- An upright socket behind each front wheel holds the crew's tool post.
- Datum: the middle of the socket's base, on the flat top of a 90 x 45 x 4 mm cross tube lying on its narrow side. That tube is 45 mm wide fore and aft and ends 45 mm outboard of the datum.
- The post's foot is 80 mm across the machine, 35 mm fore and aft and 120 mm deep, with 2 mm chamfers. It drops in from above.
- Its neck, 45 mm wide, leaves towards the rear over the full depth.
- Room: a body panel 48 mm inboard; the front tyre 60 mm ahead.
- Load: 25 kg, and a 200 N push 600 mm above the base.
- Outdoors, with rain and grit.
- Yearly need: 300.

The foot needs a pocket just over 80 x 35 mm. The cross tube's own section, 90 x 45 x 4 mm, has an inside of 82 x 37 mm, which leaves 1 mm all round. So I saw the socket from the same S355 bar: no extra stock and no folding. It stands flush with the tube's end and sides, and 3 mm clear of the body panel.

A 48 mm slot is milled down the whole rear wall for the 45 mm neck. The lips that remain are 21 mm wide on each side, so the 80 mm foot can't pull out backwards. The open slot also lets rain and grit out.

At 141 mm high it covers the full 120 mm of the foot. The 200 N push gives 120 N m at the base, about 16 MPa in the slotted section, so the stock wall is enough.

The part in OpenSCAD (millimetres):

```openscad
// Upright.

$fn = 96;

THIN_WALL = 4;
SILL_Z = 164;
CROSS_W = 45;
CROSS_H = 90;
UPRIGHT_TOP = 395;
UPRIGHT_SLOT = 48;
RAIL_Z = SILL_Z + CROSS_H;

module oblong(w, h, r) {
    offset(r = r)
        square([w - 2 * r, h - 2 * r], center = true);
}

// Cold-formed hollow section, with corners of twice its wall.
module tube_section(w, h, wall) {
    difference() {
        oblong(w, h, 2 * wall);
        oblong(w - 2 * wall, h - 2 * wall, wall);
    }
}

linear_extrude(height = UPRIGHT_TOP - RAIL_Z)
    difference() {
        tube_section(CROSS_W, CROSS_H, THIN_WALL);
        translate([0, -UPRIGHT_SLOT / 2])
            square([CROSS_W, UPRIGHT_SLOT]);
    }
```
